A cross plate is needed to tie the two sides of a small underwater vehicle together at the bow and carry its lamp and live camera. Take the bottom edge and the vehicle's middle as datum, starboard positive. The side plates' inner faces are at ±46 mm, and an M5 screw comes through each at heights 16 and 60 mm. Lamp and camera have 20 mm bosses that pass through at 10 mm to starboard, heights 22 and 66 mm; each is held by four M3 screws on a 34 mm square, pulling 330 N apiece. A 12 mm hose crosses at −25 mm, height 92 mm. A light deck lies on top at 90 mm, with M4 screws at 2 and 38 mm. It works in fresh water, should add little weight there, and five are made a year.

Little weight in water points to plastic. Acrylic sheet of 10 mm is only about a fifth denser than water and laser-cuts to outline without a tool.

The plate is 92 × 90 mm and fills the space between the sides. The M5 screws would split an edge thread, so each runs free in a 5.5 mm hole and pulls on an 8 mm barrel nut set 10 mm in from the edge.

The M3 screws go into threads through the face. Over some 9.5 mm of engagement, 330 N is about 8 MPa of shear. Only the deck's two M4 screws are tapped into an edge, as they hold just a light cover.

The bosses get 20.6 mm holes. A half-round notch of 7.5 mm radius in the top edge clears the hose. The screw holes are drilled in a jig after cutting.

CAD program (FreeCAD, mm):

```python
"""Bow plate, drawn lying flat: x runs to starboard from the middle, y up from the bottom edge.

Names that end in _Y and _Z keep the vehicle's axes: _Y is to starboard, _Z is height.
"""

import math

import FreeCAD as App
import Part
from FreeCAD import Vector

X, Y, Z = Vector(1, 0, 0), Vector(0, 1, 0), Vector(0, 0, 1)
SIDES = (-1, 1)  # port, starboard
PLATE = 10  # thickness
M3 = (3, 0.5, 2.5)
M4 = (4, 0.7, 3.3)
CLEAR = {3: 3.4, 4: 4.5, 5: 5.5}
BARREL_D, BARREL_IN, BARREL_WAY = 8, 10, 18  # screws into a plate's edge run free and pull on a barrel nut across it
FRAME_IN = 46
FRAME_H = 90
BOW_SCREW_Z = (16, 60)
HOSE_NOTCH = 15
DECK_SCREW_Y = (2, 38)
HOSE_Y = -25
OPTICS_Y, LAMP_Z, CAMERA_Z = 10, 22, 66
CUP_BOSS = 20
WINDOW_SCREW = 17


def plain(at, along, d, depth, point=118):
    """A drilled hole with the cone of the drill's point at its end."""
    r = d / 2
    tip = r * math.tan(math.radians(90 - point / 2))
    return [
        Part.makeCylinder(r, depth, at, along),
        Part.makeCone(r, 0, tip, at + along * depth, along),
    ]


def tapped(at, along, thread, length, depth=None):
    """A tapped hole; it is drilled three pitches past the thread unless a depth is given."""
    drilled = plain(at, along, thread[2], depth or length + 3 * thread[1])
    return [Part.makeCylinder(thread[0] / 2, length, at, along)] + drilled


def barrel_holes(edge, inward):
    """In a plate that lies on z = 0: the way of a screw from this point of its edge, and the seat of its barrel nut."""
    way = plain(edge + Z * (PLATE / 2), inward, CLEAR[5], BARREL_WAY)
    seat = plain(edge + inward * BARREL_IN + Z * PLATE, Z * -1, BARREL_D, PLATE + 3)
    return way + seat


def square(half):
    return [(i * half, j * half) for i in SIDES for j in SIDES]


WINDOW_SCREWS = [(OPTICS_Y + i, z + j) for z in (LAMP_Z, CAMERA_Z) for i, j in square(WINDOW_SCREW)]

holes = []
for x, y in WINDOW_SCREWS:
    holes += tapped(Vector(x, y, PLATE), Z * -1, M3, PLATE + 1)
for side in SIDES:
    for z in BOW_SCREW_Z:
        holes += barrel_holes(Vector(side * FRAME_IN, z, 0), X * -side)
for y in DECK_SCREW_Y:
    holes += tapped(Vector(y, FRAME_H, PLATE / 2), Y * -1, M4, 9.5)


def bow_plate():
    plate = Part.makeBox(2 * FRAME_IN, FRAME_H, PLATE, Vector(-FRAME_IN, 0, 0))
    openings = [Part.makeCylinder(HOSE_NOTCH / 2, PLATE + 2, Vector(HOSE_Y, FRAME_H, -1))]
    for z in (LAMP_Z, CAMERA_Z):
        openings.append(Part.makeCylinder(CUP_BOSS / 2 + 0.3, PLATE + 2, Vector(OPTICS_Y, z, -1)))
    return plate.cut(openings)


result = bow_plate().cut(holes)
Part.show(result)
```
